The free side of a tilting camera cradle runs on a short pivot, fixed to a 6.35 mm plastic side plate and turning with it. Distances are inward from the plate's inner face.
- The plate may be recessed up to 2.5 mm on that face. A 6-32 screw, 11.1 mm long, comes through it from outside.
- Two loose spacers, bored 6.7 and 6.5 mm, fill the first 9.5 mm. The outer one rests against the plate around the pivot.
- A ball bearing with a 6.35 mm bore lies from 9.95 to 14.7 mm and must be supported over its whole width. It slides on during assembly.
- A servo case stands at 17.0 mm.
- The bearing's load reaches 37 N when the platform is knocked.
- The pivot must stay square and not spin while its screw is tightened.
- We need 500 a year.

A plain 6.3 mm rod end would bear on only 19 mm² of plastic around the screw hole and could spin. I give the pivot a head, turned from 7/16 in hexagon bar so the flats come with the stock. The head is 11.11 mm across flats and 2.4 mm thick, sits in a recess and bears on 71 mm². Its corners are turned to 12.2 mm so they clear the round corners a cutter leaves.

The journal is 6.32 mm, a slip fit, and 15.875 mm long. It passes right through the bearing and stops 1.1 mm short of the servo.

The thread runs 9 mm in from the head, against about 7 mm of screw. At the journal's root, 37 N acting 12.3 mm away gives 455 N mm on a 22.4 mm³ section, about 20 MPa, which suits 6061-T6.

The part in FreeCAD (millimetres):

```python
"""Stub axle. The journal's tip lies on z = 0."""

from math import cos, pi, radians, sin, tan

import FreeCAD as App
import Part
from FreeCAD import Vector

LEAD_IN = 0.4  # chamfer on the journal's tip
NO6_D = 3.505
NO6_TAP_DRILL = 2.7
DRILL_POINT = 118
TILT_BORE = 6.35
STUB_D, STUB_L = TILT_BORE - 0.03, 15.875  # a slip fit, right through the inner ring
STUB_AF, STUB_HEAD_D, STUB_HEAD_T = 11.11, 12.2, 2.4  # its head: 7/16 in hexagon bar, the corners turned off
STUB_SEAT_D = 10.3  # the head's flat face on the side plate, inside the head's chamfer
STUB_THREAD_L, STUB_DRILL_L = 9, 11.5
STUB_TOP = STUB_L + STUB_HEAD_T


def turned(points):
    """A solid of revolution about Z, from its (radius, z) profile."""
    profile = [Vector(0, r, z) for r, z in points]
    face = Part.Face(Part.makePolygon(profile + profile[:1]))
    return face.revolve(Vector(0, 0, 0), Vector(0, 0, 1), 360)


def blind_hole(d, depth):
    """A drilled hole with its point, from z = 0 downward."""
    r = d / 2
    return turned([(0, 0), (0, -depth - r / tan(radians(DRILL_POINT / 2))), (r, -depth), (r, 0)])


STUB_JOURNAL = [(STUB_D / 2 - LEAD_IN, 0), (STUB_D / 2, LEAD_IN), (STUB_D / 2, STUB_L), (STUB_HEAD_D / 2, STUB_L)]
STUB_HEAD = [(STUB_HEAD_D / 2, STUB_TOP - (STUB_HEAD_D - STUB_SEAT_D) / 2), (STUB_SEAT_D / 2, STUB_TOP)]

stub = turned([(0, 0), *STUB_JOURNAL, *STUB_HEAD, (0, STUB_TOP)])

corner_r = STUB_AF / 2 / cos(pi / 6)
corners = [Vector(corner_r * cos(i * pi / 3), corner_r * sin(i * pi / 3), 0) for i in range(6)]
hexagon = Part.Face(Part.makePolygon(corners + corners[:1]))
stub = stub.common(hexagon.extrude(Vector(0, 0, STUB_TOP)))

top = Vector(0, 0, STUB_TOP)
stub = stub.cut(Part.makeCylinder(NO6_D / 2, STUB_THREAD_L, top, Vector(0, 0, -1)))  # tapped 6-32
stub = stub.cut(blind_hole(NO6_TAP_DRILL, STUB_DRILL_L).translated(top))

result = stub.removeSplitter()
Part.show(result)
```
